Players want to see whether balls are rising in their robot, and to clear a jam quickly. This part closes the front of the ball column.

- Balls of 40.0 to 40.6 mm rise in a channel 43 mm across. The column forms its rear half; this part forms the front half.
- The column's front is flat and 80 mm wide.
- Measured from the robot's base, the part fits between the feeder's end at 146.5 mm and a collar at 400 mm.
- The column has pilot holes for 2.9 mm screws, 34.5 mm either side of the centre, at 201 and 321 mm.
- Returned balls of 2.7 g may strike it at 15 m/s, about 0.3 J.
- It has a flat place for a label.
- Needed: 10,000 a year, for indoor use.

It must be transparent and take ball strikes, so I choose polycarbonate; acrylic is as clear but cracks more easily round screws. A polished mould gives the view, and the gate sits on a screw lug, away from the window.

The shape is a half tube with a 43 mm bore and a 2 mm wall, on a flange 78 mm wide. At 250.2 mm long it leaves 1.4 mm at the feeder and 1.9 mm at the collar.

Six hoops, 40 mm apart, stiffen the tube and run out over the flanges, so the thin flange doesn't bow between only four screws. Two ribs run along it. The screws bear on lugs 3.5 mm thick, which spread their pressure. The label gets a flat of 27.5 x 33.5 mm between two hoops. Ribs and lugs taper by 2° to leave the polished steel cleanly.

A solid pad for the label would be some 7 mm thick at its long edges, against 2 mm in the tube, so the flat would sink and bubbles might show. Two pockets therefore hollow it from the bore, 30 mm long and from 5 to 12 mm either side of the centre. They leave 2 mm under the flat and along the pad's edges, and at most 2.8 mm between them. The balls span them and dip by less than 0.03 mm, and the mould's core draws them straight.

The part in CadQuery (millimetres):

```python
"""Clear cover: x runs across the column, y is the height above the robot's base, and z points forward from the column's front."""

import cadquery as cq

BALL_D = 40  # ITTF ball, 40.0 to 40.6
PASSAGE_D = 43
THIN = 2
DRAFT = 0.6
CLEAR = {2.2: 2.5, 2.5: 2.8, 2.9: 3.2, 3: 3.4, 3.5: 3.9, 4: 4.2, 5: 5.4, 6: 6.3}
SPINE_HALF = 40
SCREW_X = 34.5
COVER_SCREW_Z = (201, 321)
COVER_LOW, COVER_TOP, COVER_PAD = 147, 399, 3.5
RIB_Z, RIB_R, RIB_WING_X, RIB_WING_H, LUG_SIZE = range(181, 382, BALL_D), 27, 37, 6, (11, 13)
PLAQUE_HALF, PLAQUE_Z, PLAQUE_LAND = 14, (264, 298), 5  # the land between the pockets behind it, from the centre

SIDES = (-1, 1)


def pads(width, height, radius, places, z0, z1, draft):
    """Rounded rectangles centred on the places, drawn from z0 to z1, narrowing by the draft."""
    sketch = cq.Sketch().push(places).rect(width, height).reset().vertices().fillet(radius).reset()
    return cq.Workplane("XY", origin=(0, 0, z0)).placeSketch(sketch).extrude(z1 - z0, taper=draft)


def make_clear_cover():
    bore, skin = PASSAGE_D / 2, PASSAGE_D / 2 + THIN
    screws = [(side * SCREW_X, z) for side in SIDES for z in COVER_SCREW_Z]
    middle, length = (COVER_LOW + COVER_TOP) / 2, COVER_TOP - COVER_LOW
    plaque_middle, plaque_length = sum(PLAQUE_Z) / 2, PLAQUE_Z[1] - PLAQUE_Z[0]
    ribs = [corner for z in RIB_Z for corner in ((skin, z - 1.2), (RIB_R, z - 0.7), (RIB_R, z + 0.7), (skin, z + 1.2))]

    cover = (
        cq.Workplane("XY")
        .polyline([(0, COVER_LOW), (skin, COVER_LOW + 1), *ribs, (skin, COVER_TOP - 1), (0, COVER_TOP)])
        .close()
        .revolve(180, (0, 0, 0), (0, -1, 0))
    )
    cover = cover.union(pads(2 * (SPINE_HALF - 1), length - 3, 2, [(0, middle)], 0, THIN, DRAFT))

    # Two ribs along it, and the flat for the maker's label
    cover = cover.union(
        cq.Workplane("XY", origin=(0, 0, 13))
        .pushPoints([(side * 17.5, middle) for side in SIDES])
        .rect(2, length - 6)
        .extrude(6.5, taper=2)
    )
    cover = cover.union(pads(2 * PLAQUE_HALF, plaque_length, 1, [(0, plaque_middle)], 17, skin + 0.2, 2))

    # The hoops run out over the flanges, and the screws sit on rectangular lugs
    cover = cover.union(
        cq.Workplane("XY", origin=(0, 0, THIN))
        .pushPoints([(0, z) for z in RIB_Z])
        .rect(2 * RIB_WING_X, 1.6)
        .extrude(RIB_WING_H - THIN, taper=2)
    )
    cover = cover.union(pads(*LUG_SIZE, 1, screws, 0, COVER_PAD, 2))

    cover = cover.cut(cq.Workplane("XZ").circle(bore).extrude(-(COVER_TOP + 1)))

    # Pockets behind the label's flat keep its wall thin; the balls span them
    pocket_width = PLAQUE_HALF - THIN - PLAQUE_LAND
    pockets = [(side * (PLAQUE_LAND + pocket_width / 2), plaque_middle) for side in SIDES]
    cover = cover.cut(pads(pocket_width, plaque_length - 2 * THIN, 1, pockets, 17, skin + 0.2 - THIN, 2))

    return cover.cut(cq.Workplane("XY").pushPoints(screws).circle(CLEAR[2.9] / 2).extrude(COVER_PAD))


result = make_clear_cover()
```
